A moulded pedal stands on two crosswise supports on a square steel leg tube, 40 mm wide. We want one design for both places. Measured from the pedal's centre line, the tube's middle lies 45 mm inboard at the front and 5 mm inboard at the rear. The pedal's 4.2 mm screws come up through each support at 70 mm to either side, and its skirt begins at 95 mm. Under the outboard overhang a steel gusset, 4 mm thick, reaches 62 mm out from the tube's wall, 10 mm off the support's middle. A user on the pedal's edge puts 555 N on one screw position, once a stride. Four go into each machine, 80,000 a year, indoors.

The support is a flat bar with two holes, symmetrical so that one blank fits front and rear, left and right. It is 160 mm long, which puts 10 mm beyond each screw and stays inside the skirt. It is 36 mm wide, so the offset gusset lies fully under it.

Thickness follows from the longest free overhang. At the rear, the inboard screw stands 45 mm from the tube's wall with nothing below. A 36 x 4 mm section there sees 555 x 45 / 96 = 260 MPa. At 3 mm it would see about 460 MPa. So I take 4 mm of S355, which yields at 355 MPa and welds well to the leg; the weld's life at that load is to be tested. At the front, the outboard screw is 33 mm past the gusset's end, which gives about 190 MPa.

The plates are pierced and blanked, then tumbled, welded and coated with the leg. The 5.5 mm holes let the moulded pedal find its place.

The model, in FreeCAD:

```python
"""Pedal plate."""

import FreeCAD as App
import Part
from FreeCAD import Vector

PEDAL_PLATE, PEDAL_SCREWS = (160, 36, 4), (140, 260)

width, height, thickness = PEDAL_PLATE

plate = Part.makeBox(width, height, thickness, Vector(-width / 2, -height / 2, 0))
corners = [e for e in plate.Edges if abs(e.tangentAt(e.FirstParameter).z) > 0.99]
plate = plate.makeFillet(6, corners)

holes = [
    Part.makeCylinder(5.5 / 2, thickness + 2, Vector(x, 0, -1))
    for x in (-PEDAL_SCREWS[0] / 2, PEDAL_SCREWS[0] / 2)
]

result = plate.cut(holes)
Part.show(result)
```
